A toy robot's arm is made of two beams and a rod, stacked side by side. They need pinning together at two holes 20 mm apart. Design the pin.

Put the datum just outside the outermost beam, with depth counted inward. The three pieces fill 0.05 to 29.95 mm, at 10 mm pitch. Their holes are 7.3 mm across at the waist, in the middle of each piece, and widen to 7.44 mm toward counterbores 8 mm across and 0.9 mm deep at both ends. At 30.05 mm begins a bracket that the whole arm swings past, so the pin must stay short of it.

The outer end is in plain view and should look finished and lie flush, yet a child must be able to get the pin out without a tool. The arm's shoulder slips at about 0.02 N m, which puts 1 N across each pin. Indoor use; 80,000 a year.

Access is from outside only, so this is a one-way pin. A flat head, 7.86 mm across and 0.9 mm thick, fills the outer counterbore. A single shank of 7.15 mm slides through all three pieces and ends at 29.9 mm, 0.15 mm short of the bracket.

The inner end is slit 18 mm deep. Its halves close to let 7.92 mm beads through the last hole, and the beads open in the counterbore there. The head is closed for looks. A notch in its edge, 6 mm wide and 1.6 mm deep, runs on for 1.2 mm under a lip 0.8 mm thick, where a fingernail can hook in; with straight walls, a nail would find nothing to pull on. The notch opens the same way as the slit, so the mould needs no extra slide.

The slit is this deep for the nail's sake. Each half must close by 0.24 mm to leave the counterbore. With a slit of 8.4 mm that would take about 15 N, and on their steep ramps the two would resist with some 50 N, far too much for a nail. Stiffness falls with the cube of the length, so 18 mm cuts the 15 N to a tenth, and the slimmer wall takes off a little more. That leaves little over 1 N on each half and a pull of about 5 N, which a child's nail can manage.

A snug shank of 7.34 mm would add its own friction to that pull. The sliding one has 0.15 mm of play, so on two pins 20 mm apart a piece can rock by 0.4° either way, which a toy's arm can bear. The light hold also means that a tug of some 10 N on the outer beam draws both pins.

Acetal suits the springy end, and the pin is injection moulded. Its core is long and needs draft: the bore starts at 4.7 mm and reaches 5.4 mm at the tip, leaving 0.86 mm of wall, enough for halves that bend over such a length. Starting at 5.1 mm would leave only 0.66 mm where the halves must spring. The 1 N load is negligible.

The model, in FreeCAD:

```python
"""Arm pin. Its closed head lies at z = 0."""

import math
import FreeCAD as App
import Part
from FreeCAD import Vector

GRID = 10
BEAM = 9.9  # section of every rod
HALF = BEAM / 2
DRAFT = 0.7
HOLE = 7.3  # peg hole, at its waist
MOUTH, MOUTH_DEPTH = 8, 0.9  # counterbore
PIN = HOLE - 0.15  # a pin slides
PEG_COLLAR, BEAD = MOUTH - 0.14, MOUTH - 0.08
ARM_PIN_BORE, ARM_PIN_SLIT = 4.7, 18  # its long halves spring so lightly that a nail can draw the pin out
SLIT, SLIT_WIDE = 1.2, 2  # at the tip, further in


def lean(height, angle=DRAFT):
    return height * math.tan(math.radians(angle))


def polygon(points):
    return Part.Face(Part.makePolygon(points + points[:1]))


def turned(*points):
    """A solid of revolution about z, from (radius, z) points."""
    profile = polygon([Vector(0, r, z) for r, z in points])
    return profile.revolve(Vector(0, 0, 0), Vector(0, 0, 1), 360)


def block(x0, x1, y0, y1, z0, z1):
    return Part.makeBox(x1 - x0, y1 - y0, z1 - z0, Vector(x0, y0, z0))


def peg_bore(start, length, bore):
    return turned((0, start), (bore / 2 + lean(start), start), (bore / 2 + lean(length), length), (0, length))


def slot(width, height, length):
    r = height / 2
    x = width / 2 - r
    outline = Part.Wire([
        Part.LineSegment(Vector(-x, -r, 0), Vector(x, -r, 0)).toShape(),
        Part.Arc(Vector(x, -r, 0), Vector(x + r, 0, 0), Vector(x, r, 0)).toShape(),
        Part.LineSegment(Vector(x, r, 0), Vector(-x, r, 0)).toShape(),
        Part.Arc(Vector(-x, r, 0), Vector(-x - r, 0, 0), Vector(-x, -r, 0)).toShape(),
    ])
    return Part.Face(outline).extrude(Vector(0, 0, length))


def peg_end(diameter, rods, bore, slit_depth):
    """One end of a peg, from its collar up: a shank through the rods whose two slit halves spring out behind the last.

    Its beads lead in and let go on ramps. They stand out only the way that the halves spring.
    """
    r, length = diameter / 2, rods * GRID - 0.1
    seat, root = length - 0.8, length - slit_depth
    end = turned((0, MOUTH_DEPTH), (r, MOUTH_DEPTH), (r, seat - 0.05), (BEAD / 2 + 0.1, seat + 0.3), (HOLE / 2 - 0.1, length), (0, length))
    end = end.common(slot(BEAD, HOLE, length))

    side = [(SLIT / 2, length), (SLIT / 2, length - 1.2), (SLIT_WIDE / 2, length - 2.2), (SLIT_WIDE / 2, root + 0.6), (SLIT_WIDE / 2 - 0.6, root)]
    outline = side[::-1] + [(-x, z) for x, z in side]
    slit = polygon([Vector(x, -HALF, z) for x, z in outline]).extrude(Vector(0, 2 * HALF, 0))
    end = end.cut(slit)

    collar = turned((0, 0), (PEG_COLLAR / 2, 0), (PEG_COLLAR / 2, MOUTH_DEPTH), (0, MOUTH_DEPTH))
    end = end.fuse(collar).removeSplitter()
    return end.cut(peg_bore(2.4, length, bore))  # the head stays closed


pin = peg_end(PIN, 3, ARM_PIN_BORE, slit_depth=ARM_PIN_SLIT)
pin = pin.cut(block(-3, 3, -HALF, -0.3, 0, 1.6))  # nail notch
pin = pin.cut(block(-3, 3, -HALF, 0.9, 0.8, 1.6))  # it runs on under a lip, on which the nail pulls

result = pin.removeSplitter()
Part.show(result)
```
